The base frame of our wheeled robot has a narrow steel tub down the middle. On each side, between the wheels, something has to join floor plate and deck plate and close the frame outward.

Coordinates are from the robot's centre, heights from the ground. The floor plate's top is at 51.5 and the deck's underside at 180; both are 9.5 mm mild steel. The tub's side wall has its outer face 134 from the centre line. The floor plate reaches out to 285, and to 163 fore and aft. The deck plate reaches out to 284, and to 384 fore and aft. Each wheel swings in a circle of 75 radius about a point 220 out and 280 fore or aft.

At worst an 80 kg fitter kneels above this side, so take 800 N straight down. Once made, the frame is never taken apart. Two per robot, 200 a year.

The gap between the two plates is 128.5 mm, and the piece has to fill it exactly, since both plates are welded to it. I cut one strip of S235 to that width and bend it to a U. Three separate plates would need two more corner welds and more jigging.

The legs start at the tub wall, 134 out, and the back stands at 280. The U is 320 long outside. That leaves 3 to 5 mm of floor plate outside it as a ledge for the fillet weld, and about 45 mm to the swinging wheels. The ledges along the back decide where it stands: a fillet with 3 mm legs needs at least 3 mm. With the back at 283, the floor plate would leave 2 and the deck plate only 1. At 280 there are 5 mm of floor plate and 4 mm of deck plate.

The sheet is 3.04 mm. Its developed length is about 600 mm, so 800 N press it with 800 / (600 × 3.04) = 0.4 MPa. Strength doesn't decide the thickness; welding to 9.5 mm plate does, because thinner sheet burns through more easily. The inside bend radius is 5. There are no holes.

CAD program (OpenSCAD, mm):

```openscad
// Side bay.

$fn = 96;

PLATE_T = 9.53;
BAY_T = 3.04;
BAY_BEND = 5;
FLOOR_Z = 42;
DECK_UNDER = 180;
FLOOR_TOP = FLOOR_Z + PLATE_T;
TUB_X = 134;
BAY_X = 280;  // leaves a ledge for the weld on both plates
BAY_Y = 160;

outer = BAY_BEND + BAY_T;
x = BAY_X - BAY_T;
y = BAY_Y - BAY_T;
eps = 0.01;

// A rectangle from start to end in x, half_width to each side, rounded at its far corners.
module outline(start, end, half_width, radius) {
    hull() {
        translate([start, -half_width])
            square([end - radius - start, 2 * half_width]);
        for (side = [-1, 1])
            translate([end - radius, side * (half_width - radius)])
                circle(r = radius);
    }
}

module bay() {
    translate([0, 0, FLOOR_TOP])
        linear_extrude(height = DECK_UNDER - FLOOR_TOP)
            difference() {
                outline(TUB_X, BAY_X, BAY_Y, outer);
                outline(TUB_X - eps, x, y, BAY_BEND);
            }
}

bay();
```
